At the end of a clamp's piston rod this piece carries a 12 mm cross pin, full size over its middle 11.8 mm, pushes a toggle link with up to 754 N, pulls it with up to 686 N, and lands on a 10 mm stop head, bevelled 0.3 mm at the rim, 8 mm ahead of the pin at every closing. A hammer blow on the stop's far end drives the piece back to free a locked clamp. From the pin's axis, with the rod along x, the link is 8 mm wide with an eye of 8 mm radius, rollers on the pin begin at y ±6.8, a floor lies 9.2 mm below, and the rod's shoulder meets the piece at x 34 with an M8 stud that reaches 10.5 mm in, its first 2.5 mm unthreaded. A sheet-metal flag with holes at x 17 and 27 sits on top and must not turn; the rollers take the sideways load. Yearly need: 1,500, each lowered into the clamp through a slot 16 mm wide.

Only forces along the rod pass through here, so the cheeks can be thin. I make the piece 13.2 wide, which leaves 0.2 mm to each roller, with a gap of 8.2 for the link. That gives cheeks of 2.5 mm. The pin's full size covers 1.8 mm of each, so 754 N on two of them is 17 MPa on the pin, which is still little. The gap ends at x 11.5 with 3 mm corners, so the link's eye never reaches the radii.

It is 16 high, with a round front of 8 mm radius about the pin to meet the stop. The gap leaves the stop only 0.6 mm of each cheek. 754 N on these two strips is a contact pressure of about 1,700 MPa, so they will flatten and wear by a few hundredths, until the link's eye, which has the same radius, lands with them. The M8 thread is 12.5 deep and takes all 8 mm of the stud's thread.

An M3 thread at x 17 holds the flag; it sits in the solid between gap and M8 hole. A second at x 27 breaks into the M8 thread: its set screw locks the rod, and by standing out at the top it also keeps the flag straight.

Milled from 42CrMo4 square bar, bought quenched and tempered because of the landings and the hammer blows, and blackened.

CAD program (CadQuery, mm):

```python
"""Fork. The cross pin lies along y through the origin, the rod along +x."""

import math
import cadquery as cq

PITCH = {2.5: 0.45, 3: 0.5, 5: 0.8, 6: 1, 8: 1.25}
EDGE = 0.3  # edge break and lead-in
LINK_GAP = 8.2
EYE_R = 8
PIN_D = 12
FORK_L, FORK_W, FORK_GAP_TO, FORK_GAP_R = 34, 13.2, 11.5, 3
FLAG_SCREW_X, FLAG_TAP, FLAG_DRILL, LOCK_SCREW_X = 17, 5.5, 7, 27
FORK_TAP, FORK_DRILL = 12.5, 14.5
ROD_M = 8


def hole(d, depth, tapped, point=True):
    """The room that a blind hole takes, from z = 0 down: tapped so deep, drilled on at the core size."""
    r, core_r = d / 2, core_d(d) / 2
    tip = depth + point * core_r * math.tan(math.radians(20))
    return (
        cq.Workplane("XZ")
        .polyline([(0, 0), (r, 0), (r, -tapped), (core_r, -tapped), (core_r, -depth), (0, -tip)])
        .close()
        .revolve(360, (0, 0, 0), (0, 1, 0))
    )


def core_d(d):
    """The tap drill for a thread."""
    return round((d - PITCH[d]) * 20) / 20


fork = (
    cq.Workplane("XZ")
    .moveTo(0, -EYE_R)
    .lineTo(FORK_L, -EYE_R)
    .lineTo(FORK_L, EYE_R)
    .lineTo(0, EYE_R)
    .threePointArc((-EYE_R, 0), (0, -EYE_R))
    .close()
    .moveTo(0, 0)
    .circle(PIN_D / 2)
    .extrude(FORK_W / 2, both=True)
    .edges(cq.selectors.RadiusNthSelector(0))
    .chamfer(EDGE)
)

gap = (
    cq.Workplane("XY")
    .box(2 * EYE_R + FORK_GAP_TO, LINK_GAP, 2 * EYE_R, centered=(False, True, True))
    .edges("|Z and >X")
    .fillet(FORK_GAP_R)
    .translate((-2 * EYE_R, 0, 0))
)
rod_hole = (
    hole(ROD_M, FORK_DRILL, FORK_TAP, point=False)
    .rotate((0, 0, 0), (0, 1, 0), 90)
    .translate((FORK_L, 0, 0))
)
flag_hole = hole(3, FLAG_DRILL, FLAG_TAP).translate((FLAG_SCREW_X, 0, EYE_R))
lock_hole = cq.Workplane("XY", origin=(LOCK_SCREW_X, 0, 0)).circle(3 / 2).extrude(EYE_R)

result = fork.cut(gap).cut(rod_hole).cut(flag_hole).cut(lock_hole)
```
